A flameproof box for motor drives hangs on the bulkhead of an explosion-protected truck. This part closes the box's rear and mounts it.

Datum: the inner face of the box's 15 mm side wall, at the middle of its height.

- The lid frame stands at 135 mm from that wall. The box's top and bottom outer faces are at ±175.
- Bulkhead: M10 threads at 20 and 115 from the wall, and dowel pins of 10 mm at 85, each at heights of +195 and −195.
- Pressure test: 10.5 bar inside, before the box is mounted.
- Box with contents: about 60 kg. Its weight must rest on the truck while a fitter steadies it and starts the bolts.
- The box's inside may not be pierced.
- 100 a year.

The same plate can be wall and bracket, if it runs past the box at top and bottom. Between side wall and lid frame it spans 135 mm. At 10.5 bar, simply supported, a 10 mm plate sees 1.05 × 135² / 8 / 16.7 = 143 MPa. That suits S355 and needs no rib.

It measures 135 by 436 mm, so 43 mm stand out above and below. All holes lie in these ears, outside the pressure space. Four holes of 11 take the M10 bolts. Two of 10.4 slip over the dowels, which carry the 600 N while the bolts are started; a closer fit would jam on a box that has been welded. The plate is laser-cut, holes included, with its corners rounded to 8.

The model, in FreeCAD:

```python
"""Power foot.

Drawn from the truck's origin: the brief's datum lies at x = -225, y = 515.
The lid frame is toward -x, up is +y, and the face at z = 0 lies on the bulkhead.
"""

import FreeCAD as App
import Part
from FreeCAD import Vector

PLATE = 10
POWER_X = -210
POWER_BACK_T = 15
POWER_DEEP = 135
POWER_Z = 515
POWER_H = 360
POWER_WALL_X = POWER_X - POWER_BACK_T
POWER_RIM_X = POWER_WALL_X - POWER_DEEP
POWER_TOP = POWER_Z + POWER_H / 2 - 5
POWER_LOW = POWER_Z - POWER_H / 2 + 5
POWER_BOLTS, POWER_PINS = ([(x, z) for x in row for z in (POWER_LOW - 20, POWER_TOP + 20)] for row in ((-340, -245), (-310,)))


def panel(u0, u1, v0, v1, r):
    box = Part.makeBox(u1 - u0, v1 - v0, PLATE, Vector(u0, v0, 0))
    corners = [e for e in box.Edges if e.BoundBox.ZLength > PLATE / 2]
    return box.makeFillet(r, corners)


def pierce(shape, d, points):
    holes = [Part.makeCylinder(d / 2, PLATE + 2, Vector(x, y, -1)) for x, y in points]
    return shape.cut(holes)


part = panel(POWER_RIM_X, POWER_WALL_X, POWER_LOW - 43, POWER_TOP + 43, 8)
part = pierce(part, 11, POWER_BOLTS)
part = pierce(part, 10.4, POWER_PINS)

result = part
Part.show(result)
```
